In a delivery robot a laser scanner looks out all round through an open slot. Four of these carry the whole tower above the slot, and no cable may show there.

- They join a lower plate 5 mm thick and an upper plate 6 mm thick, with 88 mm between the plates.
- Both plates have 16.5 mm holes on a 320 mm square, with the scanner at its centre.
- Each carries one lead of the tower. The lead comes ready-made with a plug 10 mm across, which must pass through.
- Each may hide at most 7 degrees of the scanner's view.
- The plastic covers above and below the slot have 24 mm holes for it.
- Load on each: 400 N down and 30 N sideways at the top.
- Visible, dark, wiped with wet cloths. 9,600 a year.

The plug settles the inside: a bore of 11 passes its 10. A stud through the 16.5 mm holes can then be M16 at most, and I choose the fine pitch of 1.5. That leaves a wall of about 1.6 mm under the thread, which is why the post is C45 steel and not aluminium.

Between the plates the post grows to 22, so each shoulder gives a seat nearly 3 mm wide round the hole, and 88 mm from shoulder to shoulder sets the slot. At 226 mm from the scanner, 22 mm hides 5.6 degrees.

Each stud is 16 long: a plate of up to 6 and a nut of 8 leave at least 2 over. The sideways load, even taken as a cantilever, gives 30 x 88 = 2.6 N m, or 15 MPa at the thread's root.

It is turned from thick-walled tube, both ends alike, so it can't be fitted upside down. The rims are chamfered by 0.8 to start the nut and spare the cable. Plain blackening keeps steel dark, but protects it only while it is oiled; wet cloths wipe the oil off, and a blackened post rusts. So I have it plated with zinc-nickel, 5 to 8 µm thick, with a black passivation, which needs no oil. The threads are cut to 6g before plating: 8 µm on the flanks adds 32 µm to the pitch diameter, just the room that 6g leaves. Deep in the bore the plating comes out thinner, but no cloth reaches there.

The part in CadQuery (millimetres):

```python
"""Slot post. Hollow, for one cable of the tower; M16 x 1.5 at both ends."""
# Threads cut to 6g, then zinc-nickel plated 0.005 to 0.008 thick and passivated black

import cadquery as cq

RING_Z = 399
MID_Z = 300
MID_T = 5
MID_TOP = MID_Z + MID_T
SLOT_POST_D = 22
STUD_D = 16
STUD_L = 16
STUD_BORE = 11
STUD_CHAMFER = 0.8
UPPER_T = 6
UPPER_Z = RING_Z - UPPER_T

SLOT_POST_L = UPPER_Z - MID_TOP

post = cq.Workplane("XY").circle(SLOT_POST_D / 2).extrude(SLOT_POST_L)

body = (
    cq.Workplane("XY", origin=(0, 0, -STUD_L))
    .circle(STUD_D / 2)
    .extrude(SLOT_POST_L + 2 * STUD_L)
    .union(post)
    .faces(">Z")
    .workplane()
    .hole(STUD_BORE)
)

result = body.faces("<Z or >Z").edges("%CIRCLE").chamfer(STUD_CHAMFER)
```
